- Closes the underside of a turntable hub and holds two sets of bearings in it. Datum: the hub's axis, with z = 0 on the bearings' lower faces.
- The hub carries the inner ring of a crossed roller bearing, 70 mm inside and 84.2 outside. This ring has to be clamped up against the hub's flange. The bearing's outer ring starts at 84.7 mm and stands still.
- In the hub's middle sit two ball bearings, 22 mm outside. They take the thrust of a lift screw: 300 N downward, 600 N at peak. Their outer rings are 17.5 mm inside.
- The hub's own lower face lies at z 0.2.
- A rotating collar of 12 mm comes up through the middle. A gear wheel of 49.6 mm turns below z -9.
- Below stand three pillars for the lift motor, 8 mm across, 90° apart on a 30 mm radius; their M4 screws enter the hub.
- Cleanroom; 40 a year.

One disc can hold both bearings, because their lower faces are level. It is 78 mm across, so it overlaps the large inner ring by 4 mm and stays over 3 mm clear of the fixed outer ring. Its 18 mm bore leaves a 2 mm land under the small bearings' outer rings, and 3 mm round the rotating collar.

The hub's face is set back 0.2 mm, so the disc bears on the rings and not on the hub. Four M3 screws on a radius of 19 mm lie between the two lands and pull on both. Even if they took the 600 N peak alone, that would be 150 N each, or 30 N/mm² on M3's 5 mm².

I turn the disc from 6061 bar, 5 mm thick; the holes follow on the mill. The M3 heads are countersunk, so the gear wheel keeps its 4 mm of air. Three 4.5 mm holes pass the pillars' screws.

The model, in build123d:

```python
"""Hub disc."""

import math
from collections import Counter
from copy import copy
from itertools import count
from build123d import *

RIGHT = (1, 0, 0)
BACK = (0, 1, 0)
UP = (0, 0, 1)
DOWN = (0, 0, -1)
CUT = Mode.SUBTRACT


def seat(point, up=UP, across=None):
    """A place whose z points along up."""
    return Location(Plane(point, x_dir=across or (BACK if abs(up[0]) > 0.9 else RIGHT), z_dir=up))


def ring(radius, count, z, start=0):
    angles = [math.radians(start + 360 * k / count) for k in range(count)]
    return [(radius * math.cos(a), radius * math.sin(a), z) for a in angles]


class Span:
    """The room that a piece or feature takes: from and to along x, y and z."""

    def __init__(self, x, y, z):
        self.x, self.y, self.z = (tuple(sorted(v)) for v in (x, y, z))
        (self.x0, self.x1), (self.y0, self.y1), (self.z0, self.z1) = self.x, self.y, self.z
        self.xm, self.ym, self.zm = (sum(v) / 2 for v in (x, y, z))
        self.size = (self.x1 - self.x0, self.y1 - self.y0, self.z1 - self.z0)
        self.place = Pos(self.xm, self.ym, self.z0)
        self.datum = Plane.XY.shift_origin((-self.xm, -self.ym, 0)).offset(-self.z0)


class Screws:
    """A pattern of like screws: points on the face that they enter, the way their heads look, how deep the heads are sunk, and the frames in which it repeats."""

    used = Counter()  # patterns of one name are numbered on

    def __init__(self, name, size, points, up=UP, sink=0, frames=(Pos(),)):
        self.name, self.size, self.sink, self.up, self.frames = name, size, sink, up, frames
        self.kind, thread = size.split(" M")
        self.d, self.length = map(float, thread.split("x"))
        self.seats = [seat(p, up) * Pos(0, 0, -sink) for p in points]
        self.first = self.used[name] + 1
        self.used[name] += len(points) * len(frames)

    def within(self, *frames):
        """The same pattern in other frames; with none, once, just as its points are given."""
        other = copy(self)
        other.frames = frames or (Pos(),)
        return other

    def places(self):
        return [frame * place for frame in self.frames for place in self.seats]

    def names(self, *frames):
        count = len(self.seats)
        return [f"{self.name}-{self.first + k * count + n}" for k in frames or range(len(self.frames)) for n in range(count)]


CLEARANCE = {2.5: 2.9, 3: 3.4, 4: 4.5, 5: 5.5, 6: 6.6, 8: 9}
COUNTERBORE = {2.5: 5, 3: 6.5, 4: 8, 5: 10, 6: 11, 8: 15}
SUNK_HEAD = 2.24  # times the thread
RAIL_12 = dict(width=12, high=8, waist=10, pitch=25, hole=3.5, head=6, sink=4.5, top=13, gap=3, block=(34.7, 27), steel=21.7, holes=(15, 20), thread=3, deep=3.5)
DECK = 885
STAGE_BASE = Span((-168, 168), (-145, 125), (DECK, DECK + 10))
X_PLATE = Span((-164, 132), (-142, 155), (STAGE_BASE.z1 + RAIL_12["top"], STAGE_BASE.z1 + RAIL_12["top"] + 12))
Y_PLATE = Span((-163, 112), (-155, 115), (X_PLATE.z1 + RAIL_12["top"], X_PLATE.z1 + RAIL_12["top"] + 16))
ROLLER_B = 13
ROLLER_SEAT = Pos(0, 0, Y_PLATE.z1 - ROLLER_B)
INNER_SHOULDER = 78
HUB_BORE = 18
HUB_DISC_T = 5
MOTOR_PLATE_Z, PILLAR_RADIUS = (-32, -27), 30
HUB_DISC_SCREWS = Screws("Clamp ring screw", "ISO10642 M3x10", ring(19, 4, -HUB_DISC_T, 45), DOWN, frames=[ROLLER_SEAT])
PILLAR_SCREWS = Screws("Motor pillar screw", "ISO4762 M4x40", ring(PILLAR_RADIUS, 4, MOTOR_PLATE_Z[0], 180)[:3], DOWN, frames=[ROLLER_SEAT])


def rod(d, length, starts=((0, 0, 0),), along=UP, mode=Mode.ADD):
    with Locations(*[seat(start, along) for start in starts]):
        Cylinder(d / 2, length, align=(Align.CENTER, Align.CENTER, Align.MIN), mode=mode)


def bore(d, depth, starts=((0, 0, 0),), along=DOWN):
    rod(d, depth, starts, along, CUT)


def turned(profile, mode=Mode.ADD):
    """A profile of (radius, z) or (radius, z, corner radius), revolved about z."""
    with BuildPart() as solid:
        with BuildSketch(Plane.XZ) as section:
            with BuildLine():
                Polyline(*[c[:2] for c in profile], close=True)
            make_face()
            for r, z, radius in (c for c in profile if len(c) > 2):
                fillet(section.vertices().sort_by_distance((r, z, 0))[0], radius)
        revolve(axis=Axis.Z)
    add(solid.part, mode=mode)


def stepped(start, *steps, edge=0.3):
    """A shaft along z from start: each step is (diameter, the z at which it ends); both ends are chamfered."""
    profile, z = [], start
    for d, end in steps:
        profile += [(d / 2, z), (d / 2, end)]
        z = end
    first, last = profile[0][0], profile[-1][0]
    turned([(0, start), (first - edge, start), (first, start + edge), *profile[1:-1], (last, z - edge), (last - edge, z), (0, z)])


def drill(*patterns):
    """Clearance holes, with their counterbores or countersinks."""
    for s in patterns:
        r, head = CLEARANCE[s.d] / 2, SUNK_HEAD * s.d / 2
        mouth = [(r, r - head), (head, 0)] if s.kind == "ISO10642" else [(r, 0)]
        if s.sink:
            mouth += [(COUNTERBORE[s.d] / 2, 0), (COUNTERBORE[s.d] / 2, s.sink)]
        with Locations(*s.places()):
            turned([(0, -s.length), (r, -s.length), *mouth, (0, s.sink)], CUT)


with BuildPart() as disc:
    stepped(-HUB_DISC_T, (INNER_SHOULDER, 0))
    bore(HUB_BORE, HUB_DISC_T)
    drill(HUB_DISC_SCREWS.within(), PILLAR_SCREWS.within())

result = disc.part
```
